- Job: six of these hold a welded sheet hood down on a robot's frame.
- Datum: inner face of the hood wall, and the frame plate's top face at right angles to it.
- The wall is 1.5 mm steel. At four places it reaches down to the plate. At two it starts 40.5 mm above the plate and is 45.5 mm high. One part must serve all six.
- Screw: M5 from above, its thread 14 mm from the wall, with a washer 15 mm across and 2 mm thick.
- The welded hood may be 2 mm off in any direction at each screw.
- Load: a hood of up to 10 kg, jolted at 3 g, shared by six: 49 N each. No payload.
- Dry indoor use. 1,200 a year.

A bent angle does this: one leg on the wall, one foot on the plate. It is DC01, 1.5 mm like the hood, so it welds to the wall without burning either sheet. It is laser-cut, given one bend, and coated with the hood.

The two high places set the leg. At 60 mm it bridges the 40.5 mm gap and still laps the wall by 19.5 mm for welding.

The foot is 22.5 × 20 mm with a 9 mm hole, so an M5 screw can sit 2 mm off centre any way. The 15 mm washer still covers the hole at that limit, and stays clear of the bend.

A 49 N pull at the screw bends the foot at its root by 49 × 12.5 = 0.6 N m. On 20 × 1.5²/6 = 7.5 mm³ that is 82 MPa, which soft sheet stands.

CAD program (build123d, mm):

```python
"""Hood lug."""

from build123d import *

SHEET = 1.5
BEND_R = 1.5
LUG_W = 20
LUG_FOOT = 22.5
LUG_LEG = 60
LUG_HOLE = 14
LUG_FLOAT = 2


def level(z):
    return Plane.XY.offset(z)


def along(y):
    """A plane square to the bend, at that y: its sketches are drawn in (x, z), and it faces -y."""
    return Plane.XZ.offset(-y)


def bores(plane, points, d, depth):
    """Holes into the face on that plane, against its normal."""
    with Locations(*[plane.location * Pos(*p) for p in points]):
        Cylinder(d / 2, depth, align=(Align.CENTER, Align.CENTER, Align.MAX), mode=Mode.SUBTRACT)


def strip(plane, points, t=SHEET, r=BEND_R):
    """The section of bent sheet whose outside runs through the points, turning left."""
    with BuildSketch(plane) as section:
        with BuildLine():
            FilletPolyline(*points, radius=r + t)
            offset(amount=t, side=Side.LEFT)
        make_face()
    return section.sketch


with BuildPart() as lug:
    extrude(strip(along(0), [(0, LUG_LEG), (0, 0), (LUG_FOOT, 0)]), amount=LUG_W / 2, both=True)
    bores(level(SHEET), [(LUG_HOLE, 0)], 5 + 2 * LUG_FLOAT, SHEET)  # the wide hole takes up what welding leaves off size

result = lug.part
```
